- The larger gear of the fast stage in a meat grinder's gearbox, turning at about 490 rpm in splashed oil.
- It meshes with a 24-tooth pinion: module 1.5, 20° pressure angle, right-hand helix of 14.4°, shafts 72 mm apart. The reduction is 2.875.
- Datum: the face of a 27 mm collar on its shaft. The pinion's teeth run from 2 mm behind this face to 18 mm in front.
- The shaft is 22.03 mm across, with a 6 × 6 × 14 mm key centred 8 mm in front of the datum and sunk 3.5 mm.
- A bearing and its housing boss stand 20 mm in front. The housing wall is at 56 mm radius.
- Torque: 17 N m running, 41 N m in a jam, both directions.
- 3,000 a year.

The ratio gives 24 × 2.875 = 69 teeth, left-handed to suit the pinion. The pitch circle is 106.8 mm and the tips reach 109.8 mm, which clears the housing wall by about 1 mm.

A jam puts 41 / 0.0534 = 770 N on the teeth. They are 16 mm wide, 4 mm less than the pinion's, so they stay in full contact if the shafts sit a little off along their axes. That also leaves 4 mm to the bearing. The steel is 16MnCr5, case hardened: a hard skin against wear, and a tough core for the shock when the motor is reversed.

The bore is 22 mm, a 0.03 mm press on the shaft, and the wheel is pushed up against the collar. The keyway clears the key's top by 0.3 mm, so the key drives by its sides only. Six 20 mm holes on a 64 mm circle take out about 0.24 kg and leave 12 mm webs between them. The blank is turned, drilled and broached, then hobbed and hardened. The bore is ground to 22 mm last, as hardening can move it by a few hundredths, as much as the press itself.

CAD program (FreeCAD, mm):

```python
"""First wheel, lying along Z: the collar's face is at z = 289, and the front is toward lower z."""

from math import acos, atan, cos, degrees, pi, radians, sin, tan

import FreeCAD as App
import Part
from FreeCAD import Vector

FAST = (1.5, 24, 69)
FAST_CENTRES = 72
HELIX = degrees(acos(FAST[0] * (FAST[1] + FAST[2]) / 2 / FAST_CENTRES))
BACKLASH = 0.2
FIRST_X = (273, 289)
WEB_HOLE, WEB_PCD, WEB_COUNT = 20, 64, 6  # lighten the wheel
LAY_SEAT = 22
LAY_KEY = (6, 6, 14, 3.5)


def polar(r, angle, z=0):
    return Vector(r * cos(radians(angle)), r * sin(radians(angle)), z)


def keyway_top(key, d):
    return d / 2 - key[3] + key[1] + 0.3


def keyed_bore(key, d, z0, z1):
    outline = [(0, z0), (d + 1, z0), (d, z0 + 0.5), (d, z1 - 0.5), (d + 1, z1), (0, z1)]
    points = [Vector(diameter / 2, 0, z) for diameter, z in outline]
    profile = Part.Face(Part.makePolygon(points + points[:1]))
    bore = profile.revolve(Vector(0, 0, 0), Vector(0, 0, 1), 360)
    keyway = Part.makeBox(keyway_top(key, d), key[0], z1 - z0, Vector(0, -key[0] / 2, z0))
    return bore.fuse(keyway)


def pitch_d(module, count, helix=0):
    return module * count / cos(radians(helix))


def helix_lead(module, count, helix):
    return pi * pitch_d(module, count, helix) / tan(radians(helix))


def line(a, b):
    return Part.LineSegment(a, b).toShape()


def arc(a, b, c):
    return Part.Arc(a, b, c).toShape()


def spline(points):
    curve = Part.BSplineCurve()
    curve.interpolate(points)
    return curve.toShape()


def teeth(module, count, z0, z1, helix):
    """Involute teeth of 20 degrees, the first on X halfway along them; a positive helix is right-handed."""
    pitch, alpha = pitch_d(module, count, helix) / 2, atan(tan(radians(20)) / cos(radians(helix)))
    base, root, tip = pitch * cos(alpha), pitch - 1.25 * module, pitch + module
    involute = lambda a: tan(a) - a
    half = lambda r: degrees(pi / 2 / count - BACKLASH / 4 / pitch + involute(alpha) - involute(acos(min(base / r, 1))))
    start = root + 0.3 * module
    flank = [(r, half(r)) for r in (start + (tip - start) * k / 4 for k in range(5))]
    foot = half(start) + degrees(0.15 * module / root)

    edges = []
    for k in range(count):
        middle = 360 * k / count
        rising = [polar(r, middle - h, z0) for r, h in flank]
        falling = [polar(r, middle + h, z0) for r, h in reversed(flank)]
        foot_end = polar(root, middle + foot, z0)
        edges += [
            line(polar(root, middle - foot, z0), rising[0]),
            spline(rising),
            arc(rising[-1], polar(tip, middle, z0), falling[0]),
            spline(falling),
            line(falling[-1], foot_end),
            arc(foot_end, polar(root, middle + 180 / count, z0), polar(root, middle + 360 / count - foot, z0)),
        ]

    lead = helix_lead(module, count, helix)
    twist = 360 * (z1 - z0) / lead
    spine = Part.Wire([line(Vector(0, 0, z0), Vector(0, 0, z1))])
    guide = Part.makeHelix(abs(lead), z1 - z0, 1, 0, lead < 0)
    guide.translate(Vector(0, 0, z0))

    sweep = Part.BRepOffsetAPI.MakePipeShell(spine)
    sweep.setAuxiliarySpine(Part.Wire(guide.Edges), True, 0)
    sweep.add(Part.Wire(edges))
    sweep.build()
    sweep.makeSolid()
    gear = sweep.shape()
    gear.rotate(Vector(0, 0, 0), Vector(0, 0, 1), -twist / 2)
    return gear


web_holes = [
    Part.makeCylinder(
        WEB_HOLE / 2,
        FIRST_X[1] - FIRST_X[0],
        polar(WEB_PCD / 2, (180 + 360 * k) / WEB_COUNT, FIRST_X[0]),
    )
    for k in range(WEB_COUNT)
]

wheel = (
    teeth(FAST[0], FAST[2], *FIRST_X, -HELIX)
    .cut(keyed_bore(LAY_KEY, LAY_SEAT, *FIRST_X))
    .cut(web_holes)
)

result = wheel
Part.show(result)
```
